- Job: the swinging arm of a robot vacuum's left drive wheel. It holds the motor and a three-stage spur train.
- Datum: the axle at the tyre's mid-plane; u back, v up, w outward, in mm. The floor is at v -35.
- Pivot: a 3 mm shaft along w at u -65, v -13, between fixed lugs whose faces are at w -14.6 and 9.2.
- Motor: 24.4 across, at u -52.8, face at w 8.8, body inward; centre boss 6.4, two M3 threads at v +8.5 and -8.5.
- Gears: on 2 mm pins at u -38.3 and -20.3, and on the axle; largest radii 11.9, 14.8 and 16.6; they fill w 10.5 to 19.5.
- Axle bearing: 16 x 5, from w 5.3 to 10.3. A second one, 9 x 4, sits from w 19.7 to 23.7 in a cover that closes the case at w 19.7 with three 2.2 screws.
- The tyre, 70 x 16, turns beside it. The wheel's face is hollow round a hub 10.8 across that ends at w 5.3.
- Swing: 23.5 degrees down from the driving position. There the tray's top over the axle, at v 19.3, bears on a fixed stop. At the other end the motor's cup lands on a second stop. A switch that senses the drop rides on top of the cup, at v 13.8.
- Loads: 14 N at the tyre, 0.6 N m at the axle.
- Hair and grit must stay out.
- Yearly need: 100,000.

Gear centres, bearing and pivot all have to stay true to each other, which argues for a single moulding. ABS shrinks little and evenly, and holds these positions.

The gears lie in a tray with walls of about 1.6 mm, roughly 1 mm clear of the largest wheel. Round the axle its radius is 19.3 mm, which leaves 15.7 mm to the floor.

The tyre's load acts outside both bearings. With their centres at w 7.8 and 21.7, the inner one carries 14 x 21.7 / 13.9 = 22 N. Its seat therefore sits in a deep boss that reaches into the hollow wheel. The boss overlaps the hub by 1.2 mm and makes hair's way in longer. The seat grips the bearing by 0.08 mm and widens toward its mouth as a lead-in.

A cup 15.8 mm long centres the motor, with 0.1 mm of play all round at its face and 0.27 mm at the cup's mouth. The two screws carry the motor; the cup only catches it if it tilts. The pivot tube is 23 mm long and spans the tyre's mid-plane, so the wheel's load passes between the lugs. A rib joins tube and cup. The gear pins press into blind holes 2.9 mm deep.

The part in CadQuery (millimetres):

```python
"""Left gear case. The suspension arm: a tray for the gears, a cup for the motor and a tube for the pivot shaft."""

from math import acos, atan2, degrees, hypot, radians, tan
import cadquery as cq

SIDES = (1, -1)  # above and below the motor's centre
DRAFT = 0.6
PILOT_2 = 1.7
SEAT_PRESS = 0.08
PIN_PRESS = 0.03
TYRE_R = 35
WHEEL_STAGES = ((0.5, 12, 46), (0.6, 12, 48), (0.7, 12, 46))  # module, pinion, wheel: 58.8 to 1
SPANS = [m * (pinion + wheel) / 2 for m, pinion, wheel in WHEEL_STAGES]
MOTOR_U, FIRST_U, SECOND_U = -sum(SPANS), -sum(SPANS[1:]), -SPANS[2]
CASE_W, CASE_FLOOR, CASE_RIM, CASE_WALL, CASE_R, CUP_R = 8.8, 10.3, 19.7, 1.6, 19.3, 13.9
CASE_EARS = ((-38, 16.6), (-29, -18), (20.8, 0))
ARM_PIVOT = (-65, 22)


def lean(height, draft=DRAFT):
    return abs(height) * tan(radians(draft))


def hull(*circles, z=0, grow=0):
    """The outline round circles (x, y, r), listed anticlockwise."""
    pairs = zip(circles, circles[1:] + circles[:1])
    normals = [degrees(atan2(b[1] - a[1], b[0] - a[0]) - acos((a[2] - b[2]) / hypot(b[0] - a[0], b[1] - a[1]))) for a, b in pairs]
    arcs = []
    for k, (x, y, r) in enumerate(circles):
        start = normals[k - 1]
        sweep = (normals[k] - start) % 360
        arcs.append(cq.Edge.makeCircle(r + grow, cq.Vector(x, y, z), cq.Vector(0, 0, 1), start, start + sweep))
    edges = []
    for a, b in zip(arcs, arcs[1:] + arcs[:1]):
        edges += [a, cq.Edge.makeLine(a.endPoint(), b.startPoint())]
    return cq.Wire.assembleEdges(edges)


def post(d, root, tip, places=((0, 0),), draft=DRAFT):
    """A round boss or cored hole with draft, d across at its tip."""
    cone = cq.Solid.makeCone(
        d / 2 + lean(tip - root, draft), d / 2, abs(tip - root), cq.Vector(0, 0, root), cq.Vector(0, 0, tip - root)
    )
    return cq.Workplane("XY").pushPoints(list(places)).eachpoint(cone)


def pin(d, z0, z1, places=((0, 0),)):
    """A plain cylinder along z."""
    return cq.Workplane("XY", origin=(0, 0, z0)).pushPoints(list(places)).circle(d / 2).extrude(z1 - z0)


PIVOT_UV = (ARM_PIVOT[0], ARM_PIVOT[1] - TYRE_R)
CASE_CIRCLES = ((MOTOR_U, 0, 13.3), (SECOND_U, 0, 17.6), (0, 0, CASE_R), (SECOND_U, 0, 17.6))
BEARING_W = CASE_FLOOR - 5
WHEEL_MOTOR_SCREWS = [(MOTOR_U, s * 8.5) for s in SIDES]
TUBE_END, PIN_FOOT, GATE_R = -14.2, 7.4, 2.3
MOTOR = [(MOTOR_U, 0)]
GEAR_PINS = [(FIRST_U, 0), (SECOND_U, 0)]

# the tray
outside = cq.Solid.makeLoft(
    [hull(*CASE_CIRCLES, z=CASE_W), hull(*CASE_CIRCLES, z=CASE_RIM, grow=-lean(CASE_RIM - CASE_W))], True
)
inset = -CASE_WALL - 0.1
pocket = cq.Solid.makeLoft(
    [
        hull(*CASE_CIRCLES, z=CASE_FLOOR, grow=inset),
        hull(*CASE_CIRCLES, z=CASE_RIM, grow=inset + lean(CASE_RIM - CASE_FLOOR)),
    ],
    True,
)

# the rib between the tube and the cup
rib_root = 2 * lean(CASE_W + 6.5)
rib = (
    cq.Workplane(
        cq.Plane(
            origin=(PIVOT_UV[0], PIVOT_UV[1], CASE_W),
            xDir=(MOTOR_U - PIVOT_UV[0], -PIVOT_UV[1], 0),
            normal=(0, 0, -1),
        )
    )
    .center((1.5 + 5) / 2, 0)
    .rect(3.5 + rib_root, 3.4 + rib_root)
    .extrude(CASE_W + 6.5, taper=DRAFT)
)

# a ring groove round a gear's pin, in which the mark of the gear's gate runs free
gate_relief = (
    cq.Workplane("XY", origin=(SECOND_U, 0, CASE_FLOOR))
    .circle(GATE_R + 0.7)
    .circle(GATE_R - 0.7)
    .extrude(-0.4)
)

case = (
    cq.Workplane(obj=outside)
    .union(post(5.4, CASE_W, CASE_RIM, CASE_EARS))
    .cut(cq.Workplane(obj=pocket))
    .union(post(19.4, CASE_W, BEARING_W - 1.2))
    .union(post(2 * CUP_R - 0.3, CASE_W, -7, MOTOR))
    .union(rib.union(post(6.4, CASE_W, TUBE_END, [PIVOT_UV])))
    .union(post(4.8, CASE_W, PIN_FOOT - 1.2, GEAR_PINS))
)

# the motor's cup and screws, and the gears' pins
case = (
    case.cut(post(24.6, -7, CASE_W, MOTOR))
    .cut(pin(8.2, CASE_W, CASE_FLOOR, MOTOR))
    .cut(pin(3.3, CASE_W, CASE_FLOOR, WHEEL_MOTOR_SCREWS))
    .cut(pin(2 - PIN_PRESS, PIN_FOOT, CASE_FLOOR, GEAR_PINS))
    .cut(gate_relief)
)

# bearing 688: a press fit next to its shoulder, and a cone from there to its mouth that leads the bearing in
grip = BEARING_W + 2.8
case = (
    case.cut(pin(16 - SEAT_PRESS, BEARING_W, grip))
    .cut(post(16 - SEAT_PRESS, CASE_FLOOR, grip, draft=3))
    .cut(pin(13.6, 0, CASE_FLOOR))
)

# the pivot shaft's bore and the ears' pilot holes
for mouth in (TUBE_END, CASE_W):
    case = case.cut(post(3.1, mouth, (TUBE_END + CASE_W) / 2, [PIVOT_UV]))
case = case.cut(post(PILOT_2 - 0.1, CASE_RIM, CASE_W + 1.6, CASE_EARS))

result = case
```
